A camera dolly holds its camera by a 12 mm steel ball, squeezed between a fixed jaw and a lever; this part is the fixed jaw and must take the whole clamping force, because the plastic housing round it can't. With the ball's centre as datum, x along the clamp screw and z up, the lever lies at x above 0 and swings 2.5° on an upright 3 mm pin at x −4.4, y 9.6, with a tongue 6 mm wide and 4.6 mm high round that pin, which spans z −7.5 to −2.9 and reaches back to x −7.7. An M4 screw at y 34, z −18.3 pushes the lever's far end with 125 N, which puts about 280 N on the ball. Three bosses of the roof, with faces at z −0.5, stand at (−4.4, 16), (−1.2, −11.2) and (3.3, −11.2); each takes a 2.2 mm tapping screw. A plastic ring round the ball's stem stands on the fixed jaw at z 4.2. Behind the jaw is the housing's front cap, set at 15° to the screw: the back of its flange is the upright plane x cos 15° + y sin 15° = −7.2, and the jaw must stay clear of it. We build 10,000 a year.

Ball, pin and screw pull against each other, so one piece should hold all three. A plastic one would creep while the clamp stays tight; die-cast zinc doesn't need much section and takes a tapped thread.

The body is a plate 6.5 mm thick that steps down from the ball to the screw. There a boss lengthens the M4 thread to 9 mm. The jaw touches the ball only on a ring that lies 3 to 5.5 mm from its centre along the screw's direction, and is relieved at the pole, so the ball can't rock on a high spot.

The moment at the pin is 125 N × 24.4 mm = 3.05 N m, just where the tongue's pocket cuts in. The pocket is 6.8 mm deep, more than the plate, so a spine up to 2 mm high on the back closes it and stiffens that place. The pin's hole is reamed for a press fit.

The part in CadQuery (millimetres):

```python
"""Clamp frame. The fixed jaw, with the lever's fulcrum and the clamp screw's nut in one piece, so that none of the clamp's force goes through the shell.
The origin lies 21.5 below the ball's centre: z here is the brief's z plus 21.5, while x and y are the same"""

import math
import cadquery as cq

DRAFT = 0.7
SCREW_HOLE = 2.4
HEAD_ROOM = 4.5
BOSS_R = 2.3
BALL_X = 13
BALL_Z = 21.5
BALL_R = 6
CLAMP_ANGLE, CLAMP_Y, CLAMP_Z = 15, 34, 3.2
JAW_R, JAW_TOP, JAW_LOW, JAW_SEAT = 8.2, 25.7, 11.4, (3, 5.5)  # the seats touch the ball between these two x
FRAME_X, FRAME_FRONT, NUT_X, NUT_R = (-7.7, -1.2), 6.1, -10.2, 4
SPINE_T, SPINE_Y = 2, (4.6, 14, 19.2)  # on the frame's back: where it starts, falls off and runs out
FRAME_SCREWS, FRAME_SCREW_Z = [(-4.4, 16), (-1.2, -11.2), (3.3, -11.2)], (16.5, 21)
FULCRUM = (-4.4, 9.6)
FULCRUM_D = 3
TENON_HALF = 3
TENON_Z = (14, 18.6)
TENON_PLAY = 0.3


def outline(*corners):
    """A closed outline through corners (u, v, radius)."""
    points = [(u, v) for u, v, _ in corners]
    sketch = cq.Sketch().polygon(points + points[:1])
    for u, v, radius in corners:
        sketch = sketch.vertices(cq.selectors.NearestToPointSelector((u, v, 0))).fillet(radius).reset()
    return sketch


def oblong(u, v, radius):
    """A rounded rectangle that spans u and v."""
    return (
        cq.Sketch()
        .push([(sum(u) / 2, sum(v) / 2)])
        .rect(abs(u[1] - u[0]), abs(v[1] - v[0]))
        .reset()
        .vertices()
        .fillet(radius)
        .reset()
    )


def jaw_hollow(way):
    """The hollow of the jaw on one side of the ball: a spherical ring, relieved toward the jaw's face and open at its pole"""
    inner, middle, outer = [(way * x, math.sqrt(BALL_R ** 2 - x ** 2)) for x in (JAW_SEAT[0], sum(JAW_SEAT) / 2, JAW_SEAT[1])]
    return (
        cq.Workplane("XY", origin=(0, 0, BALL_Z))
        .moveTo(*inner)
        .threePointArc(middle, outer)
        .lineTo(way * 9, outer[1] + 0.15)
        .lineTo(way * 9, 0)
        .lineTo(0, 0)
        .lineTo(0, BALL_R + 0.35)
        .lineTo(way * 1.2, BALL_R + 0.25)
        .lineTo(inner[0] - way * 0.3, inner[1] + 0.4)
        .close()
        .revolve(360, (0, 0, 0), (1, 0, 0))
    )


(front, face), (seat, pad), (x, y) = FRAME_X, FRAME_SCREW_Z, FULCRUM
end, step = FRAME_SCREWS[1][1] - 2.4, FRAME_SCREWS[0][1] - BOSS_R - 0.4
low, high, tip = CLAMP_Z - NUT_R, CLAMP_Z + NUT_R, CLAMP_Y + NUT_R

profile = outline(
    (end, seat, 0.5), (end, pad, 0.5), (-JAW_R, pad, 0.5), (-JAW_R, JAW_TOP, 2), (step, JAW_TOP, 2), (step, pad, 0.5), (19.7, pad, 1),
    (22.8, 16, 8), (25.7, 8, 1.5), (tip, high, 3), (tip, low, 3), (CLAMP_Y - NUT_R, low, 3), (21.5, 3.5, 6), (19.3, JAW_LOW, 1), (4, JAW_LOW, 6),
    (-6, BALL_Z - JAW_R, 4), (-JAW_R - 0.5, seat, 0.5),
)
frame = cq.Workplane("YZ", origin=(face, 0, 0)).placeSketch(profile).extrude(front - face, taper=DRAFT)

nut = (
    cq.Workplane("YZ", origin=(front, 0, 0))
    .center(CLAMP_Y, CLAMP_Z)
    .circle(NUT_R - 0.2)
    .extrude(NUT_X - front, taper=2)
)
arm = (
    cq.Workplane("YZ", origin=(face, 0, 0))
    .placeSketch(oblong((end, -JAW_R - 0.6), FRAME_SCREW_Z, 0.5))
    .extrude(FRAME_SCREWS[2][0] + BOSS_R - face, taper=DRAFT)
)

# the spine backs the fulcrum and the screw's counterbore, and shuts the tenon's pocket
spine_root, spine_back = [
    oblong((SPINE_Y[0] + inset, reach), (JAW_LOW + inset, pad - inset), 0.5)
    for inset, reach in ((0.1, SPINE_Y[2]), (0.2, SPINE_Y[1]))
]
spine = (
    cq.Workplane("YZ", origin=(front, 0, 0))
    .placeSketch(spine_root, spine_back.moved(cq.Location(cq.Vector(0, 0, -SPINE_T))))
    .loft()
)
frame = frame.union(nut).union(arm).union(spine)

beyond_front = (
    cq.Workplane("YZ", origin=(FRAME_FRONT, 0, 0))
    .rect(120, 120)
    .extrude(-30)
    .translate((-BALL_X, 0, 0))
    .rotate((0, 0, 0), (0, 0, 1), CLAMP_ANGLE)
)
frame = frame.cut(beyond_front)

pocket = (
    cq.Workplane("YZ", origin=(face, 0, 0))
    .placeSketch(oblong((y - TENON_HALF - TENON_PLAY, y + TENON_HALF + TENON_PLAY), (TENON_Z[0] - 0.2, TENON_Z[1] + 0.2), 1.1))
    .extrude(front - TENON_PLAY - face, taper=1)
    .faces("<X")
    .edges()
    .fillet(TENON_PLAY)
)
frame = frame.cut(pocket).cut(jaw_hollow(-1))

for screw_x, screw_y in FRAME_SCREWS:
    frame = frame.cut(cq.Solid.makeCone(SCREW_HOLE / 2 + 0.08, SCREW_HOLE / 2 - 0.05, 5, cq.Vector(screw_x, screw_y, seat)))
frame = frame.cut(cq.Solid.makeCone(HEAD_ROOM / 2 + 0.15, HEAD_ROOM / 2 - 0.05, 6, cq.Vector(*FRAME_SCREWS[0], seat - 6)))

fulcrum_hole = cq.Workplane("XY").center(x, y).circle(FULCRUM_D / 2 - 0.01).extrude(JAW_TOP)
clamp_hole = cq.Workplane("YZ", origin=(face, 0, 0)).center(CLAMP_Y, CLAMP_Z).circle(2).extrude(NUT_X - face)  # M4
frame = frame.cut(fulcrum_hole).cut(clamp_hole)

result = frame
```
